Walls of the bay in which a popcorn machine fills a cup and the customer takes it. Datum: deck top, bay's mid-width, rear face of the door sheet; y runs backward, in mm.

- The door's opening is 198 wide and centred.
- The bay's roof lies at 240. It closes the top.
- The deck has M4 threads at x ±115, y 66 and 131. Its front sill, at y 42, rises 8.
- An apron between the walls' front ends leads spills back over the sill into the deck. Its underside rises from y 50, z 9 to y 1, z 14, and its front stands up to z 27.5. Apron and roof are welded to the walls.
- Popcorn arrives through the rear from a chute 70 wide, centred at x 7, its floor at 186. A gate swings across behind the rear wall, from y 165.
- On the right, a cup sensor looks in at y 97, z 80 and a hand sensor at y 131, z 218. Each has an 8 mm eye between two M3 threads, 22 apart vertically.
- Food, steam, spilt drinks, daily wiping.
- 120 a year.

Hands, food and detergent all touch these walls, so they are 1.21 mm stainless 304, left bright. One laser-cut sheet folded into a U gives both sides and the rear without a seam where crumbs would lodge.

Inside it is 208 mm wide, 5 mm more than the door's opening on each side, so the opening hides its edges. The rear wall ends 1.3 mm in front of the gate. Its opening is 70 mm wide, as the chute, and starts 10 mm below the chute's floor. It runs out at the top, where the roof closes it.

Two feet fold outward onto the deck, with the screws outside the bay's walls. The lower front corners are cut back to 9 mm above the deck, to clear its sill. The sensors look through 9 mm holes, each with two 3.4 mm screw holes.

CAD program (FreeCAD, mm):

```python
"""Bay liner, drawn about the cabinet's origin: the brief's datum lies at x 85, y -216.48, z 560."""

import math
import FreeCAD as App
import Part
from FreeCAD import Vector

SKIN = 1.52
THIN = 1.21
CLEAR = {3: 3.4, 4: 4.5, 5: 5.5, 6: 6.6, 10: 11}  # clearance holes, ISO 273
WIDTH = 521
DEPTH = 436
X, Y = WIDTH / 2, DEPTH / 2
BAY = (85, 688, 198, 198, 22, 18)
BAY_DECK_Z = 560
DECK_FRONT = -174
DECK_SILL = 8
CUP_X, CUP_Y = 92, -119  # where a cup lands and is filled
BAY_ROOF_Z = 800
BAY_BACK_Y = -54
BAY_HALF = 104
BAY_MOUTH_Y = -Y + SKIN + 1
APRON = [(-166, BAY_DECK_Z + DECK_SILL + 1), (BAY_MOUTH_Y, 574), (BAY_MOUTH_Y, 587.5)]  # y and z of the apron's underside and front; it leads spills back into the deck
BAY_FOOT = 18
BAY_BOLTS_Y = (-150, -85)
FEED_AT = (CUP_X, 105)
POPPER_X = FEED_AT[0]  # the popper's axis, behind the bay
HOOD_HALF = 35
SPOUT_SILL_Z = 736
SENSOR_PITCH = 22
BAY_SENSORS_AT = ((CUP_Y, 640), (-85, 778))
BOTH = (-1, 1)


def seat(point, way):
    """The place of a screw whose head bears at the point and looks that way."""
    return Vector(*point), Vector(*way)


def block(x0, x1, y0, y1, z0, z1):
    return Part.makeBox(x1 - x0, y1 - y0, z1 - z0, Vector(x0, y0, z0))


def drill(shape, seats, d, depth):
    return shape.cut([Part.makeCylinder(d / 2, depth, point, way * -1) for point, way in seats])


def strip(points, t):
    """The section of a folded sheet. The points run along one face, with the metal on the left; a third number is that bend's inner radius."""
    at = [Vector(p[0], p[1], 0) for p in points]
    ways = [(b - a).normalize() for a, b in zip(at, at[1:])]
    left = [Vector(-w.y, w.x, 0) for w in ways]
    edges, ends = [], []
    for off in (0, t):
        start = last = at[0] + left[0] * off
        for k in range(1, len(at) - 1):
            turn = math.atan2(ways[k - 1].cross(ways[k]).z, ways[k - 1].dot(ways[k]))
            inner, sense = points[k][2] if len(points[k]) > 2 else t, math.copysign(1, turn)
            r = inner + t if turn > 0 else inner
            centre = at[k] - ways[k - 1] * (r * math.tan(abs(turn) / 2)) + left[k - 1] * (r * sense)
            middle = (left[k - 1] + left[k]).normalize()
            a, m, b = [centre - n * (r * sense - off) for n in (left[k - 1], middle, left[k])]
            edges += [Part.LineSegment(last, a).toShape(), Part.Arc(a, m, b).toShape()]
            last = b
        end = at[-1] + left[-1] * off
        edges.append(Part.LineSegment(last, end).toShape())
        ends.append((start, end))
    edges += [Part.LineSegment(a, b).toShape() for a, b in zip(*ends)]
    return Part.Face(Part.Wire(Part.sortEdges(edges)[0]))


def flange(a, b, out, up, length, t):
    """Bends a leg up from the edge a-b of a sheet, which ends looking out and has its metal toward up."""
    a, b, out, up, r = Vector(*a), Vector(*b), Vector(*out), Vector(*up), t
    root = Part.Face(Part.makePolygon([a, b, b + up * t, a + up * t, a]))
    bend = root.revolve(a + up * (r + t), out.cross(up), 90)
    a, b = [p + (up + out) * (r + t) for p in (a, b)]
    leg = Part.Face(Part.makePolygon([a, b, b + up * length, a + up * length, a]))
    return [bend, leg.extrude(out * -t)]


Z_UP = (0, 0, 1)
Z_DOWN = (0, 0, -1)
SENSOR_ENDS = [s * SENSOR_PITCH / 2 for s in BOTH]
LINER_SCREWS = [seat((BAY[0] + s * (BAY_HALF + BAY_FOOT - 7), y, BAY_DECK_Z + THIN), Z_UP) for s in BOTH for y in BAY_BOLTS_Y]
BAY_SENSOR_SCREWS = [seat((BAY[0] + BAY_HALF, y, z + d), (-1, 0, 0)) for y, z in BAY_SENSORS_AT for d in SENSOR_ENDS]

x0, x1, z0 = BAY[0] - BAY_HALF, BAY[0] + BAY_HALF, BAY_DECK_Z + 2 * THIN
section = strip([(x0, BAY_MOUTH_Y), (x0, BAY_BACK_Y), (x1, BAY_BACK_Y), (x1, BAY_MOUTH_Y)], THIN)
liner = section.translated(Vector(0, 0, z0)).extrude(Vector(0, 0, BAY_ROOF_Z - z0))
feet = []
for x, s in ((x0, -1), (x1, 1)):
    feet += flange((x, BAY_BOLTS_Y[0] - 12, z0), (x, BAY_BOLTS_Y[1] + 10, z0), Z_DOWN, (s, 0, 0), BAY_FOOT - THIN, THIN)
liner = liner.fuse(feet).removeSplitter()

# the popcorn comes through here
hood = block(POPPER_X - HOOD_HALF, POPPER_X + HOOD_HALF, BAY_BACK_Y, BAY_BACK_Y + THIN, SPOUT_SILL_Z, BAY_ROOF_Z + 10)
hood = hood.makeFillet(3, [e for e in hood.Edges if e.BoundBox.YLength > THIN / 2])
liner = liner.cut(hood)
liner = liner.cut(block(-X, X, -Y, DECK_FRONT + 5, BAY_DECK_Z, APRON[0][1]))  # clear of the deck's sill
liner = drill(liner, LINER_SCREWS, CLEAR[4], THIN)
liner = drill(liner, BAY_SENSOR_SCREWS, CLEAR[3], THIN)
liner = drill(liner, [seat((x1, *at), (-1, 0, 0)) for at in BAY_SENSORS_AT], 9, THIN)

result = liner.removeSplitter()
Part.show(result)
```
